A robot's leads, a 22 mm bundle, rise through the middle of a greased gear room and must stay clean; this part parts the two. Heights count from the reducer's fixed face. Below the face, the base has a 76 mm bore, 18 deep, that must be centred on the reducer's 48 mm bore. The face has four M4 threads on a 65 mm circle and an O-ring of 51 bore. Gears with a 49 mm bore turn round the part above. A shaft seal for 45 mm, fixed in the turret, runs on it between 127 and 135, at less than one turn a second. The turret's roof ends at 144, and a plastic bush of 39 outside, 24 long, guards the leads at the mouth. The maker needs 400 a year.

I turn it from C45 hollow bar, since the seal needs a round steel surface. The 45 mm outside suits the seal and leaves 2 mm to the turning gears. A 38 mm bore gives the bundle 8 mm all round and leaves a 3.5 mm wall, or 3 mm where the top is opened to 39 for the bush, and less in the taper at its very end.

The foot is a 6 mm flange that does two jobs. Its rim fits the base's 76 mm bore and a short 48 mm step fits the reducer, so one turned piece centres the two on each other. Its upper face closes the O-ring, and four clearance holes take the M4 screws. The tube ends at 144, level with the roof, so the bush can be pressed in from above.

The top end is tapered for the seal, which has to slide over it. A 0.5 mm chamfer, as on the other corners, would narrow the end only to 44, where a 45 mm seal wants about 41.5, so the edge could cut the lip or fold it under. I turn a smooth taper there instead, 20 deg to the axis and 5 long, down to 41.4. It ends at 139, 4 mm clear of the seal's place, and leaves a 0.7 mm rim round the bush's lead-in.

CAD program (CadQuery, mm):

```python
"""Cable tube."""

import math
import cadquery as cq

LEAD_IN = 0.5  # chamfer of seats, spigots and shaft ends
CLEAR = {3: 3.4, 4: 4.5, 5: 5.5, 6: 6.6, 8: 9, 10: 11, 14: 15}

RV50_BORE = 48
BASE_TOP = 156
TUBE_FLANGE = 76
DRUM_TOP = 298
SLIP = 0.03  # off a spigot's diameter

TUBE_TOP = DRUM_TOP - BASE_TOP + 2
TAPER, TAPER_SLOPE = 5, math.tan(math.radians(20))  # length and slope of the top end, smooth, so that the turret's seal slides over it

flange_r = (TUBE_FLANGE - SLIP) / 2
spigot_r = (RV50_BORE - SLIP) / 2
tube_r = 45 / 2
bore_r = 38 / 2
seat_r, seat_depth = 39 / 2, 25  # the bush's seat in the top end

# (radius, height) section of the tube
profile = [
    (bore_r, -6),
    (flange_r - LEAD_IN, -6),
    (flange_r, -6 + LEAD_IN),
    (flange_r, -LEAD_IN),
    (flange_r - LEAD_IN, 0),
    (spigot_r, 0),
    (spigot_r, 6 - LEAD_IN),
    (spigot_r - LEAD_IN, 6),
    (tube_r, 6),
    (tube_r, TUBE_TOP - TAPER),
    (tube_r - TAPER * TAPER_SLOPE, TUBE_TOP),
    (seat_r + LEAD_IN, TUBE_TOP),
    (seat_r, TUBE_TOP - LEAD_IN),
    (seat_r, TUBE_TOP - seat_depth),
    (bore_r, TUBE_TOP - seat_depth),
]

tube = cq.Workplane("XZ").polyline(profile).close().revolve(360, (0, 0, 0), (0, 1, 0))

# screw holes through the flange
tube_holes = (
    cq.Workplane("XY", origin=(0, 0, -7))
    .polarArray(32.5, 45, 360, 4)
    .circle(CLEAR[4] / 2)
    .extrude(8)
)

result = tube.cut(tube_holes)
```
